- The moving top link of a prosthetic knee; it joins the wearer's pyramid adapter to a shin frame and a brake rod.
- Datum: the middle of the frame pivot.
- Frame pivot: a 14 mm shaft in two lined bushes 14 x 16 x 12, centres 30 mm apart. Thrust rings 1 mm thick run on frame faces at ±23.1 mm.
- Rod pivot: a 10 mm pin, 22 mm behind and 12 mm above. Rod eye and rings are 19 mm wide and swing through 130 degrees.
- Adapter: axis 12 mm in front, seat 19 mm above. It has a 16 x 3 mm pilot, a 4 mm dowel 12.5 mm to one side, and an M8 x 14 bolt from below with a low head, 13 mm across and 5 mm high.
- A stop strip 36 mm wide lies 32 to 36.7 mm in front, its top 12 mm above.
- A ring magnet with a 22 mm bore sits round the frame pivot.
- Loads: 7.9 kN at the rod pin, 3.9 kN per bush, 2.9 kN on the strip, 4,130 N on the adapter.
- 1,500 a year.

Two pivots, an adapter seat and a stop must hold their places to each other, so I mill the head from one block of 7075. The side profile is cut 36 mm wide, and a 22 mm hub runs out to ±22 mm for bushes and magnet.

A slot of 19.2 mm makes the fork for the rod eye, leaving ears 8.4 mm thick. Under 7.9 kN the pin bears on them with 3,950 / (8.4 x 10) = 47 MPa. A 4 mm hole from above lets a set screw lock the pin in a groove 3.6 mm wide; in that ear the pressure rises to about 82 MPa.

In front, a beak reaches over the stop strip. It is 7 mm thick and runs into the body with a 10 mm radius; 2.9 kN bends it with about 50 MPa.

The adapter's bolt comes up through a 13.5 mm hole. This hole crosses the pivot bore, but between the two bushes, so neither loses its seat. The bolt's head bears 8.5 mm under the top and clears the shaft.

CAD program (CadQuery, mm):

```python
"""Knee head."""

import math
import cadquery as cq

A_Y = 12  # the frame pivot, A, lies behind the line of the weight, which holds the knee straight
LEVER_Y, LEVER_Z = 22, 12  # pivot C, rod to head, behind and above A: the lever is 21 when straight, 15 at 90 degrees, and dead past the full bend
SHAFT_D, PIN_D = 14, 10
HEAD_HALF, HEAD_TOP, HEAD_NOSE, HEAD_EAR, HEAD_BLEND = 18, 19, 11.4, 9, 10
HEAD_FRONT, HEAD_THROAT, HEAD_BEAK, BEAK_CHAMFER = -36.4, -27.5, 7, 2.5  # the beak ends the straightening: at 100 N m it presses on the frame with 2.9 kN, and the rod is not pulled
HUB_D, HUB_HALF, FORK_HALF, FORK_Y = 22, 22, 9.6, 12
KNEE_BEARING = (SHAFT_D, 16, 12)
PIN_GROOVE_X = 13.8
PYRAMID_SPIGOT, PYRAMID_BOLT, BOLT_SEAT, BOLT_ROOM = (16, 3), (8, 14), 10.5, 13.5  # a pilot centres it and a bolt from below holds it
LOCK_PIN_D = 4
LOCK_PIN_X = -12.5
LOCK_PIN_DEPTH = 7


def polar(r, degrees):
    return r * math.cos(math.radians(degrees)), r * math.sin(math.radians(degrees))


def around_lever(r, degrees):
    y, z = polar(r, degrees)
    return LEVER_Y + y, LEVER_Z + z


def head_profile():
    throat = (HEAD_THROAT, HEAD_TOP - HEAD_BEAK)
    front = math.degrees(math.atan2(throat[1], throat[0]) + math.acos(HEAD_NOSE / math.hypot(*throat)))
    under = math.degrees(math.atan2(LEVER_Z, LEVER_Y) - math.acos((HEAD_NOSE - HEAD_EAR) / math.hypot(LEVER_Y, LEVER_Z)))
    over = 180 - math.degrees(math.asin((HEAD_TOP + HEAD_BLEND - LEVER_Z) / (HEAD_EAR + HEAD_BLEND)))
    return (
        cq.Workplane("YZ")
        .moveTo(*polar(HEAD_NOSE, front))
        .threePointArc(polar(HEAD_NOSE, (front + 360 + under) / 2), polar(HEAD_NOSE, under))
        .lineTo(*around_lever(HEAD_EAR, under))
        .threePointArc(around_lever(HEAD_EAR, (under + over) / 2), around_lever(HEAD_EAR, over))
        .tangentArcPoint((around_lever(HEAD_EAR + HEAD_BLEND, over)[0], HEAD_TOP), relative=False)
        .lineTo(HEAD_FRONT + BEAK_CHAMFER, HEAD_TOP)
        .lineTo(HEAD_FRONT, HEAD_TOP - BEAK_CHAMFER)
        .lineTo(HEAD_FRONT, throat[1])
        .lineTo(*throat)
        .close()
    )


# head, with the hole for the rod's pin
part = (
    head_profile()
    .moveTo(LEVER_Y, LEVER_Z)
    .circle(PIN_D / 2 + 0.005)
    .extrude(HEAD_HALF, both=True)
    .edges(cq.selectors.NearestToPointSelector((0, HEAD_THROAT, HEAD_TOP - HEAD_BEAK)))
    .fillet(HEAD_BLEND)
    .faces("<X or >X")
    .edges(cq.selectors.RadiusNthSelector(0))
    .chamfer(0.395)
)

# hub and its bearing seat
part = (
    part.union(cq.Workplane("YZ").circle(HUB_D / 2).extrude(HUB_HALF, both=True))
    .cut(cq.Workplane("YZ").circle(KNEE_BEARING[1] / 2).extrude(HUB_HALF, both=True))
    .faces("<X or >X")
    .edges(cq.selectors.RadiusNthSelector(0))
    .chamfer(0.4)
)

# fork for the rod
part = part.cut(
    cq.Workplane("XY", origin=(0, FORK_Y, 0)).box(2 * FORK_HALF, 30, 60, centered=(True, False, True))
)

# pyramid seat, bolt hole and room for the bolt's head
top = cq.Workplane("XY", origin=(0, -A_Y, HEAD_TOP))
part = (
    part.cut(top.circle(PYRAMID_SPIGOT[0] / 2 + 0.015).extrude(-(PYRAMID_SPIGOT[1] + 0.3)))
    .cut(top.circle(PYRAMID_BOLT[0] / 2 + 0.25).extrude(-HEAD_TOP))
    .cut(
        cq.Workplane("XY", origin=(0, -A_Y, BOLT_SEAT))
        .circle(BOLT_ROOM / 2)
        .extrude(-(BOLT_SEAT + HEAD_NOSE))
    )
)

# lock pin hole and pin groove
part = part.cut(
    cq.Workplane("XY", origin=(LOCK_PIN_X, -A_Y, HEAD_TOP))
    .circle(LOCK_PIN_D / 2 - 0.015)
    .extrude(-LOCK_PIN_DEPTH)
).cut(
    cq.Workplane("XY", origin=(PIN_GROOVE_X, LEVER_Y, LEVER_Z)).circle(2).extrude(HEAD_EAR)
)

result = part
```
